- Gives a light drawing robot its grip on paper and desks, and sets how far it travels per turn.
- Rim: 9 mm wide, 39.8 mm radius, falling 1° toward both edges. In its middle stands a ridge 3.6 mm wide and 2.5 mm high.
- Outer radius wanted: 45 mm before fitting.
- Each wheel normally carries 3 N, and 39 N when someone leans on the robot. Peak drive force is 1.7 N at the tread.
- It must not creep round or off the rim, and is fitted by hand without glue.
- Rolling must be even, since ripple shows in the line.
- 40,000 needed a year.

A drive force of 1.7 N on a 3 N load needs a friction of 0.57, so a soft, grippy rubber is called for. Silicone provides it and stretches easily over the ridge by hand. It is pressed in a closed mould.

The inside copies the rim but is 0.85 mm smaller in radius. Stretching by about 2 % makes it grip all round, and the ridge in its groove stops it from walking off sideways. Bevels at the bore's edges help it start over the rim.

The tread has 90 cross grooves, 1.8 mm wide and only 0.3 mm deep. They are 6.4 mm long on a 9 mm tyre, so an unbroken band remains along each edge and the wheel does not drop into the grooves as it rolls. The outer edges are rounded to 0.7 mm.

CAD program (build123d, mm):

```python
"""Tyre."""

import math
from build123d import *

DRAFT = 1
TYRE_R, TYRE_W, TYRE_EDGE_R = 45, 9, 0.7
TREADS, TREAD_W, TREAD_L, TREAD_DEEP = 90, 6.4, 1.8, 0.3
RIM_R = 39.8
RIDGE_W, RIDGE_H, TYRE_GRIP = 3.6, 2.5, 0.85  # the tyre's bore is 2 % under size, and stretches over a ridge


def tan(degrees):
    return math.tan(math.radians(degrees))


def tyre_bed(less):
    """The rim's outside, with its ridge, from the inner face to the outer."""
    half = [(RIM_R + RIDGE_H, RIDGE_W / 2 - 0.2), (RIM_R, RIDGE_W / 2), (RIM_R - (TYRE_W - RIDGE_W) / 2 * tan(DRAFT), TYRE_W / 2)]
    return [(r - less, -z) for r, z in half[::-1]] + [(r - less, z) for r, z in half]


face = TYRE_W / 2
with BuildPart() as tyre:
    with BuildSketch(Plane.XZ) as section:
        Polygon((TYRE_R, -face), (TYRE_R, face), *tyre_bed(TYRE_GRIP)[::-1], align=None)
        fillet(section.vertices().group_by(Axis.X)[-1], TYRE_EDGE_R)
        chamfer(section.vertices().filter_by(lambda v: v.X < RIM_R + 0.1 and abs(v.Y) > face - 0.1), TYRE_GRIP + 0.3)
    revolve(axis=Axis.Z)
    with PolarLocations(TYRE_R, TREADS):
        Box(2 * TREAD_DEEP, TREAD_L, TREAD_W, mode=Mode.SUBTRACT)

result = tyre.part
```
